Under a drone's arm hangs a spray rod that folds inward by 78°. Design its upper end, which is hinge and hose connection in one. Measure from the pivot, a level M5 screw along y, with the rod hanging down.

The fixed bracket has a 5 mm cheek whose face is at y +0.5, with a 1 mm nylon washer against it. The cheek is round, 10 mm in radius, with one corner 10 mm outboard and 10.1 mm down: that corner should stop your part when upright. Another, 11.75 mm inboard and 6.7 mm up, should stop it when folded. A spring presses the joint with 325 N, so that it stays where it is put.

The rod's shoulder comes 40 mm below the pivot. It has an M14 x 1 thread 9 mm long and a 2 mm nose, 12.4 mm across, that presses on a flat ring 2.4 mm thick when free. An M6 hose fitting, 5 mm of thread and a 12 mm hexagon, points toward +y, below the cheek. Liquid at 3 bar; 600 a year.

Most of this is round and coaxial with the rod, so I turn it from 22 mm 6061, then mill the hinge and flat, and anodise it.

The bottom is a socket for the rod, threaded M14 x 1 for 11 mm. Its floor lies 13 mm deep: 9 of thread, 2 of nose and 2 for the squeezed ring. A 6 mm bore goes on to the side port, 21 mm below the pivot, where a flat seats the hose fitting. The wall round the thread is 4 mm, ample for 3 bar.

Above, both sides are milled away to leave a tongue 6 mm thick, from y -0.5 to -6.5, so that the washer just fills the gap to the cheek. The shoulder under it, 10.1 mm below the pivot, clears the cheek's round and lands on its lower corner when upright and on its upper one when folded by 78°. With friction near 0.2, the spring's 325 N on two faces at about 5 mm radius gives some 0.6 N m of drag.

The model, in FreeCAD:

```python
"""Rod mount, upright. The rod's axis is z, and the pivot lies at z -44."""

import FreeCAD as App
import Part
from FreeCAD import Vector

SEAL_T = 2
ROD_PIVOT_Z = -44
ROD_PIVOT_HOLE = 5.1
KNUCKLE_R = 10
KNUCKLE_PLAY = 0.1
LAP_TOP = 8
LAP_T = 6
FRICTION_WASHER = (15, 5.3, 1)
MOUNT_D, MOUNT_END, MOUNT_PORT_Z, MOUNT_FLAT = 22, -84, -65, 9
ROD_THREAD = 14
ROD_THREAD_L = 9
ROD_NOSE_L = 2


def turned(points):
    """Revolves a half section of (radius, z) about z."""
    corners = [Vector(r, 0, z) for r, z in points]
    section = Part.Face(Part.makePolygon(corners + corners[:1]))
    return section.revolve(Vector(0, 0, 0), Vector(0, 0, 1), 360)


LAP_Y = FRICTION_WASHER[2] / 2  # the two faces of the hinge lie so far each side of the middle
MOUNT_TOP, MOUNT_SHOULDER = ROD_PIVOT_Z + LAP_TOP, ROD_PIVOT_Z - KNUCKLE_R - KNUCKLE_PLAY
MOUNT_THREAD_L = ROD_THREAD_L + 2
SEAL_DEPTH, SEAL_ROOM = ROD_THREAD_L + ROD_NOSE_L + SEAL_T, ROD_THREAD - 1  # the floor of a rod's socket


def rod_mount_section():
    r, thread, room = MOUNT_D / 2, ROD_THREAD / 2, SEAL_ROOM / 2
    return [(thread, MOUNT_END), (r - 1, MOUNT_END), (r, MOUNT_END + 1), (r, MOUNT_TOP - 1), (r - 1, MOUNT_TOP), (0, MOUNT_TOP), (0, MOUNT_PORT_Z + 4), (3, MOUNT_PORT_Z + 4),
            (3, MOUNT_END + SEAL_DEPTH), (room, MOUNT_END + SEAL_DEPTH), (room, MOUNT_END + MOUNT_THREAD_L), (thread, MOUNT_END + MOUNT_THREAD_L)]


mount = turned(rod_mount_section())
mount = mount.cut(Part.makeBox(MOUNT_D, 5, 16, Vector(-MOUNT_D / 2, MOUNT_FLAT, MOUNT_PORT_Z - 8)))
mount = mount.cut(Part.makeCylinder(3, MOUNT_FLAT, Vector(0, 0, MOUNT_PORT_Z), Vector(0, 1, 0)))
for y in (-LAP_Y, -LAP_Y - LAP_T - MOUNT_D):  # the two faces of its lap
    mount = mount.cut(Part.makeBox(MOUNT_D + 2, MOUNT_D, MOUNT_D, Vector(-MOUNT_D / 2 - 1, y, MOUNT_SHOULDER)))
mount = mount.cut(Part.makeCylinder(ROD_PIVOT_HOLE / 2, LAP_T, Vector(0, -LAP_Y - LAP_T, ROD_PIVOT_Z), Vector(0, 1, 0)))

result = mount
Part.show(result)
```
